Motor and electronics on each hip of a walking aid sit between a flat cast plate and a plastic shell, and this seal keeps showers and dust out of that joint. Measured in mm from the hip axis, both rims follow one egg shape: radius 44 about the axis, radius 20 about (-1, 111), joined by arcs of radius 157 at the rear and 300 in front, mirrored for the other hip. The shell's wall is 1.6 thick and its posts hold it 1.0 off the plate; near y 103 a rubber boot fills a gap about 24 wide in the rear wall, its foot level with the shell's rim, and 40,000 seals are needed a year.

The posts fix the gap at 1.0, so the seal only has to be soft and thicker than that. Foam 1.5 thick is squeezed by a third, which takes up the unevenness of a casting and a moulding without bowing the thin shell between its screws.

The ring follows the rim's outside and is 2.6 wide. That is 1 mm more than the wall, so the wall still lands on foam if the ring is laid a little off. It runs unbroken under the boot, whose foot presses on it like the rest of the rim.

It is a plain flat ring, cut on a steel-rule die. Turned over, the same piece fits the other hip, so one die does for both.

The part in build123d (millimetres):

```python
"""Pod gasket."""

import math
from build123d import *

POD_R, POD_TIP, POD_TIP_R = 44, (-1, 111), 20
POD_REAR_R, POD_FRONT_R = 157, 300
GASKET_T = 1.5
POD_GASKET_W = 2.6


def egg(r, tip, tip_r, rear_r, front_r, inset=0):
    """A round end about the origin and a smaller one at the tip, joined by two tangent arcs."""
    tip = Vector(tip)
    along, flanks = tip.normalized(), []
    for big_r, way in ((rear_r, 90), (front_r, -90)):
        ahead = ((big_r - r) ** 2 - (big_r - tip_r) ** 2 + tip.length ** 2) / (2 * tip.length)
        centre = along * ahead + along.rotate(Axis.Z, way) * math.sqrt((big_r - r) ** 2 - ahead ** 2)
        flanks.append([centre + (toward - centre).normalized() * (big_r - inset) for toward in (Vector(), tip / 2, tip)])
    rear, front = flanks
    arcs = [rear, [rear[2], tip + along * (tip_r - inset), front[2]], front[::-1], [front[0], along * (inset - r), rear[0]]]
    return Face(Wire([Edge.make_three_point_arc(*arc) for arc in arcs]))


def pod_outline(inset=0):
    return egg(POD_R, POD_TIP, POD_TIP_R, POD_REAR_R, POD_FRONT_R, inset)


with BuildPart() as gasket:
    extrude(pod_outline(), amount=GASKET_T)
    extrude(pod_outline(POD_GASKET_W), amount=GASKET_T, mode=Mode.SUBTRACT)

result = gasket.part
```
